To tension a conveyor belt, an M5 screw pushes each end of the idler's shaft outward, and this part is the fixed thread it turns in. The datum is the shaft's normal centre, on the outer face of a steel end plate. The shaft is 12 mm thick, stands 10 mm out from the plate and moves 5 mm either way. The plate has two M4 threads 18 mm inboard of the shaft, 9 mm above and below its centre line. The belt loads each screw with about 100 N. A cover leaves 30 mm of depth. The setting must hold for months under vibration; 2,000 are made a year.

A piece of 12 mm square S235 bar, sawn 28 mm long, needs only drilling and tapping. The M5 thread runs right through it, 6 mm above the plate, so the screw meets the shaft within its 10 mm of projection.

The thread is 12 mm long, far more than 100 N asks, and it guides the screw straight. The flat face behind it gives a lock nut something to pull against, which holds the setting.

The width also suits the travel. With the shaft fully inboard, its surface is 18 - 5 - 6 = 7 mm from the fixing holes' line. The block reaches 6 mm, which leaves 1 mm of air. Two 4.5 mm holes, 18 mm apart, pass either side of the thread with 4.25 mm of metal between.

The part in build123d (millimetres):

```python
"""Jack block. The origin is on the end plate's outer face, midway between the fixing holes, 18 mm inboard of the shaft's normal centre. X runs along the M5 screw, Z away from the plate."""

from build123d import *

JACK_BLOCK = (12, 28)
JACK_SCREWS = 18
UP = (Align.CENTER, Align.CENTER, Align.MIN)


def facing(origin, z, x=None):
    """A place whose z axis points along z."""
    return Plane(origin, x or ((1, 0, 0) if abs(z[0]) < 0.5 else (0, 0, 1)), z).location


side, high = JACK_BLOCK
with BuildPart() as part:
    Box(side, high, side, align=UP)
    with GridLocations(1, JACK_SCREWS, 1, 2):
        Hole(4.5 / 2)
    with Locations(facing((0, 0, side / 2), (1, 0, 0))):
        Hole(5 / 2)

result = part.part
```
